At the rear of a wardrobe drawer, a cross wall keeps the contents in and the two sides apart.

Interfaces, from the drawer's centreline and the sides' lower edges:
- The sides' inner faces are 240.25 mm either side of the centreline, and the sides are 110 mm high.
- Screws of 4 x 40 mm come through the 16 mm sides at heights 40 and 88.
- The drawer's base slides in from behind before this wall is fitted. Its upper face is at height 18.
- Three 3 x 20 mm screws come up through the 6 mm base, at the centreline and 150 mm either side.

The drawer holds 10 kg, and its contents slide against this wall when it is shut hard. It is taken apart at house moves. The quantity is 3,000 a year.

This wall stands on the base instead of having a groove for it. The base can then be pushed in along the sides' grooves, and the three screws from below lock it and hold the drawer square. The wall is therefore 92 mm high, from 18 up to 110, and 480.5 long.

All its screws go into edges and ends, and they are driven again after a move, so it is plywood. I choose 16 mm, which leaves more than 6 mm of wood on each side of a 4 mm screw's pilot hole.

Those pilots are 2.8 mm across and 26 deep, for the 24 mm of screw that comes past the side. The ones from below are 2 mm across and 18 deep. With two screws in each end the wall can't turn about its length when the contents hit it.

It is a sawn rectangle with holes in three edges only. The upper edge is left free for a band.

CAD program (FreeCAD, mm):

```python
"""Drawer back."""

import FreeCAD as App
import Part
from FreeCAD import Vector

WIDTH = 620
T = 16  # board, bought faced with white melamine
INNER = WIDTH - 2 * T
RUNNER_GAP = 12.5
SPACER_T = 25
DRAWER_PLAY = 0.25  # a side, on top of the runners' gap
DRAWER_W, DRAWER_H = INNER - 2 * (SPACER_T + RUNNER_GAP + DRAWER_PLAY), 110
DRAWER_SCREWS = (40, 88)
BASE_T = 6
GROOVE_LIP = 12
BASE_TOP = GROOVE_LIP + BASE_T
BASE_SCREWS = (-150, 0, 150)  # up into the drawer's back; they hold the drawer square
PILOT_3 = (1, 18)
PILOT_4_EDGE = (1.4, 26)
HANDS = (1, -1)

span = DRAWER_W - 2 * T
board = Part.makeBox(
    span, DRAWER_H - BASE_TOP, T,
    Vector(-span / 2, BASE_TOP, -T / 2),  # it stands on the base
)

radius, depth = PILOT_3
holes = [
    Part.makeCylinder(radius, depth, Vector(x, BASE_TOP, 0), Vector(0, 1, 0))
    for x in BASE_SCREWS
]

radius, depth = PILOT_4_EDGE
for h in HANDS:
    for y in DRAWER_SCREWS:
        holes.append(
            Part.makeCylinder(radius, depth, Vector(h * span / 2, y, 0), Vector(-h, 0, 0))
        )

result = board.cut(holes)
Part.show(result)
```
